Design the last planet carrier of a miniature gearhead, together with the shaft that brings its torque out to a pinion.

- Z = 0 is the inner face of the gearhead's cap; the shaft leaves toward +Z.
- Three planets turn on hardened 2 mm m6 pins, 4 mm long, at 4.14 mm from the axis. Their outer faces are at Z −1.8.
- The room inside the cap is 15.7 mm across. The fixed ring gear stands in it up to Z −0.8, and is 12.33 mm across inside its teeth.
- The cap bears the shaft in a 4 mm bore from Z 0 to 2.2.
- The pinion, 3.4 mm wide, starts at Z 2.4. Its bore is a 4 mm D with the flat 1.5 mm from the axis, and its pitch radius is 4.25 mm.
- A 3 mm bush supports the end, from Z 6.1 to 9.1.
- Torque up to 0.75 N·m, either way.
- 1,000 a year, greased.

Carrier and shaft are one piece, since a joint between them would have to pass the full 0.75 N·m in 1.6 mm of length. It is turned from heat-treated 42CrMo4, which needs no hardening afterwards that could move the pin holes.

The disc is 12 mm across and 1.6 mm thick, with 0.1 mm of play on both sides. Its rim clears the ring gear's teeth by 0.165 mm all round. Three through holes of 1.98 mm take the pins as a press fit; each pin carries 750 / (3 × 4.14) = 60 N.

The shaft is 3.97 mm across up to the pinion's outer end. There it steps down to a 2.97 mm journal, so the pinion's side load of about 190 N is held on both sides. The flat starts at Z 2.4 and lies 1.485 mm from the axis, level with the journal's surface, so the journal stays round. The largest circle inside the D is 3.47 mm; even that alone would see only 16 × 750 / (π × 3.47³) = 91 N/mm².

The model, in build123d:

```python
"""Gearhead output. The cap's inner face, Z = 0 in the brief, lies at z = 14.4 here (GEARHEAD_CEILING)."""

from build123d import *

RUN = 0.03
END_PLAY = 0.1
CUT_PLAY = 0.3
LEAD_IN = 0.3
PLATE_DOWEL_TIGHT = 1.98
SUN = (0.3, 12, 0.3)
PLANET = (0.3, 15, 0)
PLANETS = 3
STAGES = 3


def centres(gear, mate):
    return gear[0] * ((gear[1] + mate[1]) / 2 + gear[2] + mate[2])


SIDE_Z = 20.5
PLANET_Z = 1.4
PLANET_W = 2.6
STAGE_PITCH = 4.3
CARRIER_D = 12
PLANET_R, CARRIER_Z, GEARHEAD_CEILING = centres(SUN, PLANET), PLANET_W + END_PLAY, PLANET_Z + STAGES * STAGE_PITCH + END_PLAY
OUTPUT_D, OUTPUT_FLAT, JOURNAL_D, JOURNAL_END = 4, 1.5, 3, 23.2
MOTOR_PINION_Z = 16.8
MIN_Z = (Align.CENTER, Align.CENTER, Align.MIN)


def half_section(*corners):
    """The half section of a round piece from its corners (diameter, z), to revolve about Z."""
    with BuildSketch(Plane.XZ) as section:
        Polygon(*[(d / 2, z) for d, z in corners], align=None)
    return section.sketch


OUTPUT_Z = PLANET_Z + (STAGES - 1) * STAGE_PITCH + CARRIER_Z


def gearhead_output_blank():
    with BuildPart() as blank:
        front, shoulder, shaft, journal = GEARHEAD_CEILING - END_PLAY, SIDE_Z - CUT_PLAY, OUTPUT_D - RUN, JOURNAL_D - RUN
        revolve(half_section((0, OUTPUT_Z), (CARRIER_D, OUTPUT_Z), (CARRIER_D, front), (shaft, front), (shaft, shoulder), (journal, shoulder), (journal, JOURNAL_END - LEAD_IN),
                             (journal - 2 * LEAD_IN, JOURNAL_END), (0, JOURNAL_END)), Axis.Z)
    return blank.part


with BuildPart() as carrier:
    add(gearhead_output_blank())
    with PolarLocations(PLANET_R, PLANETS):
        Cylinder(PLATE_DOWEL_TIGHT / 2, GEARHEAD_CEILING, align=MIN_Z, mode=Mode.SUBTRACT)
    with Locations((OUTPUT_FLAT - RUN / 2 + OUTPUT_D / 2, 0, MOTOR_PINION_Z)):
        Box(OUTPUT_D, OUTPUT_D, JOURNAL_END, align=MIN_Z, mode=Mode.SUBTRACT)

result = carrier.part
```
